A lead screw's tail is thinner than the bore of the bearing that holds it. We need the piece between them. It also passes the screw's push to the bearing: up to 1,400 N in a stall, at 1,050 rpm in normal running.

Measure along the axis from the gearbox face, positive inward. The screw has an 8 mm collar that ends in a square shoulder at 0; behind it the tail is 5.98 mm. In front of the collar the thread, 9.4 mm across, ends at -2.4. The bearing's inner ring has an 8 mm bore and a 12.2 mm outside, and lies from 2 to 13. A gear hub is clamped against its far face, and that clamping must go through the bearing. The fixed housing has a 10.2 mm hole from -1.6 to 1.7. Indoor use; 10,000 pieces a year.

It is a small round piece with close diameters, so it is turned from free-cutting steel. The bearing's seat is then ground to 8.004 mm for a light press, and the ring is blackened.

The screw's shoulder bears on a floor at 0. Inside the 8 mm collar and outside the bore's chamfer there are 19 mm², so a stall gives 1400 / 19 = 73 MPa. Two millimetres further in, a 9.8 mm head meets the bearing's inner ring. That diameter leaves 0.2 mm all round in the housing's hole.

The head runs forward to -2.2 as a mouth of 8.2 mm bore over the collar. So the narrow gap lasts through the whole depth of the housing's hole, and the ring still stops 0.2 mm short of the thread.

Behind the head, the sleeve has a 6 mm bore and a 1 mm wall. It ends at 12.7, 0.3 mm inside the bearing, so the gear's hub presses on the bearing and not on the sleeve.

CAD program (CadQuery, mm):

```python
"""Root ring. z = 0 lies in the gearhead's face. The mouth covers the screw's collar, whose shoulder bears on its floor; the sleeve behind carries the bearing."""

import cadquery as cq

LEAD_IN = 0.3
BEARING_BORE = 8
BEARING_W = 11
BEARING_PRESS = 0.004
BEARING_AT = 2
BEARING_END_AT = BEARING_AT + BEARING_W
ROOT_RING_D, ROOT_RING_EDGE, ROOT_RING_AT = 9.8, 0.2, -2.2
RING_BORE, RING_MOUTH_D, RING_BORE_EDGE, RING_END_AT = 6, 8.2, 0.15, BEARING_END_AT - 0.3
SHOULDER_AT = 0

bore, mouth, r, seat, edge = RING_BORE / 2, RING_MOUTH_D / 2, ROOT_RING_D / 2, (BEARING_BORE + BEARING_PRESS) / 2, ROOT_RING_EDGE
ring = (
    cq.Workplane("XZ")
    .polyline([(mouth + edge, ROOT_RING_AT), (r - edge, ROOT_RING_AT), (r, ROOT_RING_AT + edge), (r, BEARING_AT), (seat, BEARING_AT), (seat, RING_END_AT - LEAD_IN),
               (seat - LEAD_IN, RING_END_AT), (bore, RING_END_AT), (bore, SHOULDER_AT + RING_BORE_EDGE), (bore + RING_BORE_EDGE, SHOULDER_AT),
               (mouth, SHOULDER_AT), (mouth, ROOT_RING_AT + edge)])
    .close()
    .revolve(360, (0, 0, 0), (0, 1, 0))
)

result = ring
```
